Air chamber of a pipette, between the drive's frame above and the cone that carries the tip. Depths run down from the frame's seat.
- Frame: M9 x 0.75 stud, 4.5 mm long, flange 11 mm.
- Piston: 5.5 mm across, its end moving between depths 9 and 24.5. Seal ring 5.5 x 1, held from above by a loose ring 8.15 mm across, at depths 4.5 to 6.4. Squeeze 10 to 20%.
- Cone: top face at 26, 7.3 mm across; M5 x 0.8 socket below a mouth 5.6 mm wide and 1.8 deep, sealed by a 4 x 1 ring. Air passes through.
- Moving ejector round it: bore 11.4 mm down to 7.6, 10.2 mm down to 18.2, 7.7 mm below. It moves 4 mm down from there.
- Loads at the cone's end, depth 45: 50 N upwards, 20 N sideways.
- Unscrewed by hand, washed in soap or isopropanol.
- 4,000 a year.

The ejector leaves little room for walls, so this is steel: 303, which turns and threads well and stands the washing. Chamber, gland and upper thread are cut in one chucking, so they run true to each other.

The chamber is 5.8 mm across, 0.15 mm clear of the piston, and ends 0.5 mm below its lowest point. The gland is 7.25 mm across and 1.1 mm long: the ring is squeezed by 12% and fills 82%, so it cannot shuttle. A small chamfer leads it in.

The outside steps down with the ejector: 11 mm round the thread, 9.4 at the gland's lower edge, and 7.4 round the chamber, where 0.8 mm of wall is left.

An M5 stud takes the cone. The groove at its root, 4 mm across, squeezes the lower ring by 20% in the cone's mouth, and a 2 mm bore carries the air. The groove is the weakest section: 20 N x 19 mm / 5.9 mm³ = 65 MPa, which this steel carries easily.

CAD program (CadQuery, mm):

```python
"""Cylinder, upright. Heights count up from the lower end of its M5 stud, 32.5 mm below the frame's seat."""

import cadquery as cq

FINE = 0.75
CHAMBER_D = 5.8
AIR_BORE = 2
CONE_THREAD = 5
STUD_L = 6.5
GROOVE_D = 4
GROOVE_W = 1.6
CYLINDER_L = 32.5
CHAMBER_FLOOR = STUD_L + 1
CYLINDER_D, GLAND_WALL, CYLINDER_NECK, NECK_L = 11, 9.4, 7.4, 22.5
GLAND_D, GLAND_Z, GLAND_L = 7.25, 25, 1.1  # the greased O-ring is squeezed 12% and fills 82%; it cannot shuttle with the piston
CHASSIS_THREAD = 9
CHASSIS_STUD = 4.5


def turned(*profile):
    """A solid of revolution about Z through (radius, height) points."""
    return cq.Workplane("XZ").polyline(profile).close().revolve(360, (0, 0), (0, 1))


stud, thread, gland, groove = CONE_THREAD / 2, CHASSIS_THREAD / 2, GLAND_Z + GLAND_L, STUD_L - GROOVE_W
core, run, neck_r, wall = thread - FINE / 2, CYLINDER_L - CHASSIS_STUD - 0.3, CYLINDER_NECK / 2, GLAND_WALL / 2

result = turned(
    (AIR_BORE / 2, 0), (stud - 0.5, 0), (stud, 0.5), (stud, groove), (GROOVE_D / 2, groove), (GROOVE_D / 2, STUD_L),
    (neck_r, STUD_L), (neck_r, NECK_L), (wall, NECK_L + 1), (wall, GLAND_Z + 0.4), (CYLINDER_D / 2, GLAND_Z + 0.7),
    (CYLINDER_D / 2, CYLINDER_L), (thread, CYLINDER_L), (thread, run), (core, run), (core, gland),
    (GLAND_D / 2 + 0.15, gland), (GLAND_D / 2, gland - 0.3), (GLAND_D / 2, GLAND_Z), (CHAMBER_D / 2, GLAND_Z),
    (CHAMBER_D / 2, CHAMBER_FLOOR), (AIR_BORE / 2, CHAMBER_FLOOR),
)
```
